- Holds a live torch socket on an earthed metal slide and insulates it from a 200 A arc and its high-frequency starter.
- Datum: the slide's front face and the torch axis; "up" is the electrode's side.
- Slide: four M4 threads, 9.5 mm deep, at ±27.5 mm across and ±25 mm up and down.
- Socket: 37.94 mm across, from 31 to 77 mm ahead of the slide, bonded in. Two M5 set screws enter from above, at 59 and 71 mm, and end flush with the socket.
- Three hose nuts with 9 mm hexagons lie 18 to 25 mm ahead, 10 mm off the axis: one below, one on each side. A spanner must reach them. Their ferrules, 7.5 mm across and live too, run on to 8 mm ahead.
- Load: about 20 N m from the torch's weight and a touch at its tip.
- It turns inside a 132 mm bore while displaced by up to 8 mm.
- Need: 12 a year.

The holder is itself the insulation, so it is milled from solid laminate, with no metal bridging socket and slide. The hose ferrules are the weak spot: bare, they end 8 mm from the slide, where the current drum keeps 16 mm against the same starter. The hoses' designer is therefore asked for an insulating shrink sleeve, 0.5 mm thick, over each ferrule and 16 mm of the hose behind it; the nearest bare metal is then the nuts, 18 mm away. The sleeves run 8 mm into the slide's opening, which is 26 mm wide. The two side hoses, 6 mm thick and 20 mm apart, measure 27 mm across their sleeves, so the slide's designer is asked to widen the front 10 mm of the opening to 28 mm.

A 38 mm bore, 46 mm deep, takes the whole socket. Behind it a 32 mm opening lets the hoses through. A cross window, from 13 to 30 mm ahead of the slide, exposes all three nuts from either side; its 6 mm corners suit a long cutter. The lower nut sets the window's floor: its flat lies 14.5 mm below the axis, and the jaw of a 9 mm spanner needs about 6 mm under it. A floor 18 mm below the axis would leave 3.5 mm, and a spanner would reach only the two side nuts. At 24 mm the floor leaves 9.5 mm for the jaw, and 20 mm of laminate under it. The lower nut is tightened first, as the hexagons' centres are only 14 mm apart.

The foot is 64 × 60 × 12 mm and carries the four M4 screws. With 50 mm between the rows, 20 N m puts about 200 N on each screw.

The body is 47 mm wide and reaches 26 mm above the axis. The set screws therefore sit 7 mm deep in 5.5 mm holes, out of reach of fingers. The nuts in the window and the socket's front face are live and can be touched, so the welding supply is switched off before a hand or a spanner comes near. Below, it reaches 44 mm. At full displacement the farthest corner turns at about 56 mm radius, inside the bore's 66 mm.

The part in build123d (millimetres):

```python
"""Torch holder. The origin is on the torch axis, 51 mm ahead of the slide's front face; x runs toward the slide, z up."""

import math
from build123d import *

PX, MX, PY, MY, PZ, MZ = (Vector(v) for v in ((1, 0, 0), (-1, 0, 0), (0, 1, 0), (0, -1, 0), (0, 0, 1), (0, 0, -1)))
CUT = Mode.SUBTRACT
LEAD_IN = 0.5
METRIC = {2: (0.4, 2.4, 4.4, 3.8, 1.5), 3: (0.5, 3.4, 6.2, 5.5, 2.5), 4: (0.7, 4.5, 8, 7, 3), 5: (0.8, 5.5, 9.5, 8.5, 4), 6: (1, 6.6, 11, 10, 5),
          8: (1.25, 9, 14.5, 13, 6), 10: (1.5, 11, 17.5, 16, 8), 12: (1.75, 13.5, 20, 18, 10)}
SLIDE_X = (-53, -21)
SLIDE_HALF = 32
SLIDE_H = 30
HOLDER_FEET, TORCH_HOLDER_HALF = [(y, z) for y in (-27.5, 27.5) for z in (-25, 25)], 23.5
TORCH_X = -104
TORCH_GRIP = 26
ROOT_SET = (8, 20)
TORCH_SOCKET_D = 38
TORCH_SOCKET_WEB = 20


def block(x, y, z, mode=Mode.ADD):
    """A box between two values on each axis."""
    with Locations(tuple(sum(r) / 2 for r in (x, y, z))):
        Box(*(abs(r[1] - r[0]) for r in (x, y, z)), mode=mode)


def outline(points):
    """A flat face through points (a, b), or (a, b, corner radius)."""
    face = Face(Wire.make_polygon([p[:2] for p in points]))
    for p in points:
        if len(p) > 2:
            face = face.fillet_2d(p[2], [face.vertices().sort_by_distance((*p[:2], 0))[0]])
    return face


def oblong(a, b, radius):
    """Corner points of a rectangle with round corners."""
    return [(a[0], b[0], radius), (a[1], b[0], radius), (a[1], b[1], radius), (a[0], b[1], radius)]


def prism(axis, shape, span, mode=Mode.ADD):
    """Extrudes an outline along X (y, z), Y (x, z) or Z (x, y) over span."""
    plane = {"X": Plane.YZ.offset(min(span)), "Y": Plane.XZ.offset(-max(span)), "Z": Plane.XY.offset(min(span))}[axis]
    face = outline(shape) if isinstance(shape, list) else shape
    extrude(plane * face, abs(span[1] - span[0]), dir=plane.z_dir, mode=mode)


def make_holes(kind, points, along, d, depth, through, head=0.0):
    """Holes that enter at points and run along a direction; for screws, d is the thread."""
    pitch, free, counterbore = METRIC.get(d, (0, 0, 0))[:3]
    point = lambda size, s: [(size, s), (0, s + (0 if through else 0.3 * size))]
    section = {"clear": ([(counterbore, 0), (counterbore, head), (free, head)] if head else [(free, 0)]) + point(free, depth),
               "sink": [(2.24 * d, 0), (free, (2.24 * d - free) / 2)] + point(free, depth),
               "tap": [(d, 0)] + (point(d, depth) if through else [(d, depth), (d - pitch, depth)] + point(d - pitch, depth + 2 * pitch)),
               "bore": [(d + 2 * LEAD_IN, 0), (d, LEAD_IN)] + (point(d, depth) if d < 7 else [(d, depth), (0, depth)]),
               "flat": [(d, 0), (d, depth), (0, depth)],
               "eased": [(d + 2 * LEAD_IN, 0), (d, LEAD_IN)] + point(d, depth),
               "funnel": [(head, 0), (d, (head - d) / 2 / math.tan(math.radians(30)))] + point(d, depth),
               "drill": [(d, 0)] + point(d, depth)}[kind]
    tool = Solid.revolve(Face(Wire.make_polygon([(size / 2, 0, s) for size, s in [(0, 0)] + section])), 360, Axis.Z)
    add([Plane(p, z_dir=along) * tool for p in points], mode=CUT)


def clearance(points, along, thread, wall, head=0.0):
    make_holes("clear", points, along, thread, wall, True, head)


def bored(points, along, d, depth, through=False):
    """A reamed or bored H7 seat with a lead-in."""
    make_holes("bore", points, along, d, depth, through)


def recessed(points, along, d, depth, through=False):
    """A round, flat-bottomed opening that fits nothing."""
    make_holes("flat", points, along, d, depth, through)


foot, nose, half = SLIDE_X[0] - TORCH_X, -TORCH_GRIP, TORCH_HOLDER_HALF
with BuildPart() as holder:
    block((foot - 12, foot), (-SLIDE_HALF, SLIDE_HALF), (-SLIDE_H, SLIDE_H))
    prism("X", oblong((-half, half), (-44, 26), 4), (nose, foot - 12))
    prism("Y", oblong((TORCH_SOCKET_WEB + 1, foot - 13), (-24, 11), 6), (-half, half), CUT)  # window for a spanner on the hose nuts; its jaw passes under the lower one
    bored([(nose, 0, 0)], PX, TORCH_SOCKET_D, TORCH_GRIP + TORCH_SOCKET_WEB)
    recessed([(foot, 0, 0)], MX, 32, foot - TORCH_SOCKET_WEB, True)
    clearance([(foot - 12, *p) for p in HOLDER_FEET], PX, 4, 12)
    clearance([(-x, 0, 26) for x in ROOT_SET], MZ, 5, 26 - TORCH_SOCKET_D / 2 + 0.5)

result = holder.part
```
